- Larger half of a compound gear in a small drive: it takes torque from one pinion and passes it to the pinion it is pressed on.
- Datum: the shoulder of the carrying pinion.
- Carrying spigot: hardened steel, ground to 8.025 mm h5, 5.4 mm long, with a 5 mm bore.
- Driving pinion: 12 teeth, module 0.6, 20 degrees, shift +0.4, centre distance 15 mm, teeth reaching from 0.3 mm before the shoulder to 6.3 mm past it. Reduction 3.17 to 1.
- Next gear's face: 5.5 mm past the shoulder. A fixed housing boss stands 12.2 mm from the axis.
- Worst torque 2.1 N m for two seconds with the output blocked; 118 rpm in normal running.
- Grease for life.
- Yearly need: 4,000.

A 15 mm centre distance at module 0.6 means 50 teeth in the pair, so this wheel has 38. A shift of −0.4 answers the pinion's +0.4 and keeps the distance standard. The tips are then 23.5 mm across, 0.4 mm clear of the boss.

The blocked load is 2.1 N m / 11.4 mm = 184 N. On a 5 mm face, with a form factor of about 3.5, that is 184 / (5 × 0.6) × 3.5 = 215 MPa at the root. I choose 16MnCr5, hobbed and case-hardened. The 5 mm width leaves 0.5 mm to the next gear.

The bore is ground to 8 mm H5 after hardening. At its loosest the fit still has 0.013 mm of interference, about 90 MPa, and holds some 5 N m at a friction of 0.12. So there is no key to weaken the thin spigot.

The part in CadQuery (millimetres):

```python
"""Third wheel.

It stands on the face that points away from the carrying pinion's shoulder; the top, with the bore's lead-in, goes on first and meets the shoulder.
"""

import math
import cadquery as cq

LEAD_IN = 0.3
PRESSURE_ANGLE, SHIFT, THINNING, LEAST_THINNING = 20, 0.4, 0.08, 0.04
module, teeth, shift, width, bore = 0.6, 38, -SHIFT, 5, 8

tip_diameter = module * (teeth + 2 + 2 * shift)
thinning = max(THINNING * module, LEAST_THINNING)


def polar(radius, angle):
    return radius * math.cos(angle), radius * math.sin(angle)


def tooth_outline():
    """Involute teeth, thinned for backlash, with one tooth on +X."""
    pressure = math.radians(PRESSURE_ANGLE)
    pitch_r, tip_r = module * teeth / 2, tip_diameter / 2
    base_r, root_r = pitch_r * math.cos(pressure), tip_r - 2.25 * module
    thickness = module * (math.pi / 2 + 2 * shift * math.tan(pressure)) - thinning

    def half_angle(radius):
        roll = math.acos(min(base_r / radius, 1))
        return thickness / (2 * pitch_r) + math.tan(pressure) - pressure - math.tan(roll) + roll

    radii = [root_r + (tip_r - root_r) * step / 6 for step in range(7)]
    pitch = 2 * math.pi / teeth
    outline = cq.Workplane("XY").moveTo(*polar(root_r, -half_angle(root_r)))
    for tooth in range(teeth):
        rising = [polar(r, tooth * pitch - half_angle(r)) for r in radii]
        falling = [polar(r, tooth * pitch + half_angle(r)) for r in reversed(radii)]
        outline = (
            outline.spline(rising[1:], includeCurrent=True)
            .lineTo(*falling[0])
            .spline(falling[1:], includeCurrent=True)
            .lineTo(*polar(root_r, (tooth + 1) * pitch - half_angle(root_r)))
        )
    return outline.close()


result = (
    tooth_outline()
    .extrude(width)
    .faces(">Z")
    .workplane(origin=(0, 0, 0))
    .cskHole(bore, bore + 2 * LEAD_IN, 90)
)
```
